- New front housing for the bare insides of an action camera, carried by a small quadcopter.
- Datum: middle of the camera's back, x across, y up, z forward, in mm.
- Main board: 59.6 x 42.1 x 1, its front at z 5. The corner beyond x 8.1 and y 1.8 is cut away for the lens. M2 screws come from behind at (-27, ±18.2), (11, -18.2), (27, -3.5).
- Lens at (17.3, 11): block 14.4 square, front face at z 6.2; barrel 14 across, tip at z 12.8; view 133 degrees. A cushion presses it forward with about 10 N.
- Display 25.6 square, 1.6 thick, at (-15.4, 6), ribbon behind.
- A memory card, 11 x 0.76, enters the +x side at y -14, z 5.8.
- A lid closes the back.
- The electronics give off 5 W.
- Whole camera under 35 g. Yearly need 100, no moulds.

Printed PA12 suits 100 a year, and the mass limit keeps the walls at 1.2 mm. The shell's body measures 63 x 45.5 x 11 mm.

The lens has to sit square, so its block lies on a seat in a 14.9 mm square pocket, 2 mm deep, and the cushion keeps it there. A hood protects the glass. Its 20 mm bore ends only 1.9 mm ahead of the lens tip, which I estimate leaves 137 degrees of view.

The display needs depth that the body lacks, so a panel of 30 x 41 mm rises 3.2 mm. The display is glued on a ledge 2.5 mm wide, with its face 1 mm below the panel's, and its ribbon passes through the opening.

Four bosses, 7 mm across, take brass M2 inserts and bear on the board. Six vents underneath and on one side let out heat. The card slot widens outward like a funnel, so a card finds its socket.

The model, in build123d:

```python
"""Action camera shell."""

from build123d import *

ACTION_W, ACTION_H, ACTION_D, ACTION_R, ACTION_EDGE = 63, 45.5, 11, 1.5, 0.6
WALL = 1.2
LID_PLAY = 0.25
EYE = (17.3, 11)
HOOD_D, HOOD_BORE, HOOD_H = 21.6, 20, 3.7
BARREL_D = 14
SENSOR_W = 14.4
SENSOR_Z = 6.2
SEAT_WALL = 1
SEAT_DEEP = 2
PANEL, PANEL_AT, PANEL_H = (30, 41), (-15.4, 0.6), 3.2
SCREEN, SCREEN_AT, SCREEN_T, SCREEN_SUNK = 26, (-15.4, 6), 1.6, 1
SCREEN_LEDGE = 2.5  # the display is glued on it
CASE_SCREWS = [(-27, -18.2), (11, -18.2), (-27, 18.2), (27, -3.5)]
CASE_BOSS, CARD_Z, CARD_T = 6, 4, 1
MEMORY = (14, 12, 1.6)
MEMORY_Y = -14
VENT, VENT_Z, VENTS_BELOW, VENTS_LEFT = (7, 2.4), 7.5, (-18, -9, 0, 22), (5, 14)
CARD_SLOT, FUNNEL = (11.6, 1.2), 0.7  # takes a microSD card, 11 x 0.76, and leads it into its socket
INSERT_D, INSERT_L = 3, 3  # heat-set insert M2
LEAD_IN = 0.3  # at the mouths of printed bores
LOW = (Align.CENTER, Align.CENTER, Align.MIN)
HIGH = (Align.CENTER, Align.CENTER, Align.MAX)
ROOM = (ACTION_W - 2 * WALL, ACTION_H - 2 * WALL)
SCREEN_Z = ACTION_D + PANEL_H - SCREEN_SUNK - SCREEN_T

inside, pocket = ACTION_D - WALL, SENSOR_W + 2 * LID_PLAY
slot = Plane((ACTION_W / 2, MEMORY_Y, CARD_Z + CARD_T + MEMORY[2] / 2), x_dir=(0, 1, 0), z_dir=(1, 0, 0))
with BuildPart() as shell:
    with BuildSketch():
        RectangleRounded(ACTION_W, ACTION_H, ACTION_R)
    extrude(amount=ACTION_D)
    fillet(shell.edges().group_by(Axis.Z)[-1], ACTION_EDGE)
    with BuildSketch(Plane.XY.offset(ACTION_D)):
        with Locations(PANEL_AT):
            RectangleRounded(*PANEL, 1)
    extrude(amount=PANEL_H)
    fillet(shell.edges().group_by(Axis.Z)[-1], 0.4)
    with Locations((*EYE, ACTION_D)):
        Cylinder(HOOD_D / 2, HOOD_H, align=LOW)
    with BuildSketch():
        RectangleRounded(*ROOM, 0.5)
    extrude(amount=inside, mode=Mode.SUBTRACT)
    with Locations((*EYE, inside)):
        Box(pocket + 2 * SEAT_WALL, pocket + 2 * SEAT_WALL, inside - SENSOR_Z + SEAT_DEEP, align=HIGH)  # seat of the lens
    with Locations((*EYE, SENSOR_Z)):
        Box(pocket, pocket, SEAT_DEEP, align=HIGH, mode=Mode.SUBTRACT)
    with Locations((*EYE, ACTION_D + HOOD_H)):
        CounterBoreHole(BARREL_D / 2 + LID_PLAY - 0.05, HOOD_BORE / 2, HOOD_H, ACTION_D + HOOD_H - SENSOR_Z)
    with Locations((*SCREEN_AT, SCREEN_Z)):
        Box(SCREEN, SCREEN, PANEL_H, align=LOW, mode=Mode.SUBTRACT)
        Box(SCREEN - 2 * SCREEN_LEDGE, SCREEN - 2 * SCREEN_LEDGE, 2 * PANEL_H, mode=Mode.SUBTRACT)  # the display's ribbon passes
    with Locations((PANEL_AT[0] + 3, -13.5, inside)):
        Box(PANEL[0] - 10, 9, PANEL_H, align=LOW, mode=Mode.SUBTRACT)  # the panel is hollow below the display
    with Locations(*[(x, y, CARD_Z + CARD_T) for x, y in CASE_SCREWS]):
        Cylinder(CASE_BOSS / 2 + 0.5, inside - CARD_Z - CARD_T, align=LOW)
    with Locations(*[Pos(x, y, CARD_Z + CARD_T) * Rot(X=180) for x, y in CASE_SCREWS]):
        CounterSinkHole(INSERT_D / 2, INSERT_D / 2 + LEAD_IN, INSERT_L + 1.2, 90)
    with BuildSketch(Plane.XZ.offset(ACTION_H / 2)):
        with Locations(*[(x, VENT_Z) for x in VENTS_BELOW]):
            SlotOverall(*VENT)
    with BuildSketch(Plane.YZ.offset(ACTION_W / 2)):
        with Locations(*[(y, VENT_Z) for y in VENTS_LEFT]):
            SlotOverall(*VENT)
    with BuildSketch(slot):
        Rectangle(*CARD_SLOT)
    extrude(amount=-WALL, mode=Mode.SUBTRACT)
    with BuildSketch(slot.offset(-FUNNEL)):
        Rectangle(*CARD_SLOT)
    extrude(amount=FUNNEL, taper=-55, mode=Mode.SUBTRACT)

result = shell.part
```
